A lathe's drawtube works a chuck by pulling its wedge. This nut joins the two, and turning it sets where the jaws' stroke lies.

Neighbours, measured from the front face of the ring that holds it:
- Drawtube from behind: outside thread M60 x 2. Its end varies by up to 2 mm in all between lathes.
- Ring, 19 mm thick: bore 66.2 mm, with a 72.5 mm recess 7.2 mm deep. The wedge closes the recess in front, leaving a pocket 67 mm wide and 6 mm deep.
- Sprung 4 mm ball, pushing inward 10.5 mm behind the face, to hold the setting.
- Wrench from the front: four lugs 7.6 mm wide and 4.5 mm high, between radii 24 and 28 mm.

The nut must turn freely in the ring, pull with 38 kN and push the wedge back. Bar of 45 mm passes through. We build 400 a year.

The loads are moderate and the nut turns only at set-up, so plain C45 is enough. It is turned and threaded, then milled for the wrench and the ball.

A flange 72 mm across and 7 mm thick sits in the ring's recess with 0.2 mm end play. Pulling, it bears on about 517 mm², or 74 MPa. The thread is 14.5 mm long; with three quarters of its cylinder solid, 38 kN shears it at about 19 MPa. A 3 mm relief ahead of the thread lets the tube's end vary by those 2 mm without losing engagement.

The 66 mm barrel carries twelve notches, 0.8 mm deep and open to the rear. One notch is 2/12 = 0.17 mm along the tube, fine enough for setting the stroke.

In front, four slots 8 mm wide and 5 mm deep take the wrench. The bore is 52 mm, and the wall round the thread is 3 mm, or 2.2 mm at the notches.

The part in FreeCAD (millimetres):

```python
"""Draw nut."""

import FreeCAD as App
import Part
from FreeCAD import Vector

EDGE = 0.5
BORE = 52
NUT_D, NUT_FRONT, NUT_BACK, NUT_WALL = 66, 5.5, -19, 7
FLANGE_D, FLANGE_T = 72, 7
DRAW_THREAD, UNDERCUT_D, UNDERCUT_W = 60, 60.5, 3  # M60 x 2 for the drawtube
THREAD_END = NUT_FRONT - NUT_WALL - UNDERCUT_W
WRENCH_W, WRENCH_H = 8, 5
FLUTES, FLUTE_H, FLUTE_L = 12, 0.8, 11
BALL_D = 4
DETENT_ANGLE = 29
BALL_R = (NUT_D + BALL_D) / 2 - FLUTE_H


def chamfered_disc(diameter, bottom, top):
    disc = Part.makeCylinder(diameter / 2, top - bottom, Vector(0, 0, bottom))
    rims = [e for e in disc.Edges if isinstance(e.Curve, Part.Circle)]
    return disc.makeChamfer(EDGE, rims)


def polar(shape, count, start=0):
    return [
        shape.rotated(Vector(0, 0, 0), Vector(0, 0, 1), start + i * 360 / count)
        for i in range(count)
    ]


nut = chamfered_disc(NUT_D, NUT_BACK, NUT_FRONT)
nut = nut.fuse(chamfered_disc(FLANGE_D, -FLANGE_T, 0)).removeSplitter()

back = Vector(0, 0, NUT_BACK)
nut = nut.cut(Part.makeCylinder(BORE / 2, NUT_FRONT - NUT_BACK, back))
nut = nut.cut(Part.makeCylinder(DRAW_THREAD / 2, THREAD_END - NUT_BACK, back))
nut = nut.cut(Part.makeCone(DRAW_THREAD / 2 + EDGE, DRAW_THREAD / 2, EDGE, back))
nut = nut.cut(Part.makeCylinder(UNDERCUT_D / 2, UNDERCUT_W, Vector(0, 0, THREAD_END)))

slot = Part.makeBox(
    NUT_D / 2, WRENCH_W, WRENCH_H,
    Vector(NUT_D / 4, -WRENCH_W / 2, NUT_FRONT - WRENCH_H),
)
nut = nut.cut(polar(slot, 4))

flute = Part.makeCylinder(BALL_D / 2, FLUTE_L, Vector(BALL_R, 0, NUT_BACK))
nut = nut.cut(polar(flute, FLUTES, DETENT_ANGLE))

result = nut.removeSplitter()
Part.show(result)
```
